Please design the right wall of the electrics box on our remote-controlled mower. It closes the box, lets its cooling air out and carries two controls. Measure from its lower front corner, x to the rear and z up.

- It stands on a flat ledge at z = 0. The bulkhead is at x = 0, the rear plate at x = 288.
- The lid is level at z = 221 back to x = 147, then falls at 15.5 degrees.
- A drive motor 106 mm square stands 5 mm inside the wall, from x = 32 to 138, up to z = 109. Its round brake, 96 mm across, stands on top and reaches z = 154. Air from a 185 m³/h fan must leave past it, through this wall and the opposite one.
- An emergency stop button for a 22 mm hole goes at (240, 59), with a 40 mm head.
- A 12 mm sensor passes through at (16, 132).

Expect rain, dust and clippings. The box's floor has two 9 mm drain holes. The wall carries only its own fittings. We need 300 a year.

The wall is flat and lightly loaded, so it is 2 mm S235, laser cut, welded to ledge, bulkhead and rear plate, and coated. Its top edge follows the lid: level to the ridge, then down at 15.5 degrees.

The air outlet is cut straight into the sheet, which saves a separate grille. Eight curved slots lie in a circle of 82 mm radius around a 22 mm eye, centred at (145, 114), so the circle overlaps the motor and its brake. Each slot is about 9 mm wide at its middle and narrows to about 2 mm at the rim. The steel between them stays joined to the centre and keeps large debris out. Rain, dust and small clippings can still get in, most of all while the fan stands still. Water leaves by the floor's drains and clippings are cleaned out from under the lid, but the motor, its brake and its plug behind the slots must be splash-proof.

The stop button's hole is 22.3 mm, and about 13 mm remains between its head and the slots. The sensor's hole is 12.5 mm. A slit 2.5 mm wide runs 14 mm down from the ridge. At 300 a year the laser makes outline, slots and holes in one pass, without a press tool.

CAD program (build123d, mm):

```python
"""Right box side, drawn flat: x to the rear, y up, outer face at z = 0. The brief's lower front corner is at (320, 486)."""

import math
from build123d import *

TUB_REAR = 608
LEDGE_TOP = 486
BOX_FRONT = 320
BOX_T = 2
RIDGE = (467, 707)
LID_SLOPE = 15.5
VENT, VENT_R, VENT_BLADES, VENT_EYE = (465, 600), 81, 8, 22
RIDGE_SLIT = (2.5, 14)
LEVER = (400, 578)
LEVER_ANGLE = 43
LEVER_THROW = 105
SENSOR_R = 75
STOP_BUTTON = (560, 545)


def polar(r, angle, about=(0, 0)):
    return (about[0] + r * math.cos(math.radians(angle)), about[1] + r * math.sin(math.radians(angle)))


def run(points, closed=True):
    """Lines through (x, y) or (x, y, corner radius)."""
    corners = []
    for k, p in enumerate(points):
        here = Vector(*p[:2])
        if len(p) == 2:
            corners.append([here])
            continue
        a, b = ((Vector(*points[i % len(points)][:2]) - here).normalized() for i in (k - 1, k + 1))
        half = math.radians(a.get_angle(b)) / 2
        reach = p[2] / math.tan(half)
        corners.append([here + a * reach, here + (a + b).normalized() * (p[2] / math.sin(half) - p[2]), here + b * reach])
    edges = []
    for k, corner in enumerate(corners):
        if len(corner) == 3:
            edges.append(Edge.make_three_point_arc(*corner))
        following = corners[(k + 1) % len(corners)][0]
        if (closed or k + 1 < len(corners)) and (following - corner[-1]).length > 1e-5:
            edges.append(Edge.make_line(corner[-1], following))
    return Wire(edges)


def outline(points):
    face = Face(run(points))
    return face if face.normal_at().Z > 0 else -face


def holes(points, d):
    """Round holes in the sketch that is open."""
    with Locations(*points):
        Circle(d / 2, mode=Mode.SUBTRACT)


SENSOR = polar(SENSOR_R, LEVER_ANGLE + LEVER_THROW, LEVER)


def lid_height(x):
    """The lid's underside behind the ridge."""
    return RIDGE[1] - (x - RIDGE[0]) * math.tan(math.radians(LID_SLOPE))


more_holes = [(STOP_BUTTON, 22.3), (SENSOR, 12.5)]

root, tip = polar(17, 48), polar(VENT_R, 0)
with BuildSketch() as blade:
    with BuildLine():
        ThreePointArc(root, polar(52, 21), tip)
        Line(tip, polar(VENT_R + 1, 1.5))
        ThreePointArc(polar(VENT_R + 1, 1.5), polar(57, 29), polar(18, 56))
        Line(polar(18, 56), root)
    make_face()
with BuildPart() as wall:
    with BuildSketch():
        add(outline([(BOX_FRONT, LEDGE_TOP), (TUB_REAR, LEDGE_TOP), (TUB_REAR, lid_height(TUB_REAR)), RIDGE, (BOX_FRONT, RIDGE[1], 3)]))
        with Locations(RIDGE):
            SlotOverall(2 * RIDGE_SLIT[1], RIDGE_SLIT[0], rotation=90, mode=Mode.SUBTRACT)
        with Locations(VENT):
            Circle(VENT_EYE / 2, mode=Mode.SUBTRACT)
            with PolarLocations(0, VENT_BLADES, start_angle=25):
                add(blade.sketch, mode=Mode.SUBTRACT)
        for at, d in more_holes:
            holes([at], d)
    extrude(amount=BOX_T)

result = wall.part
```
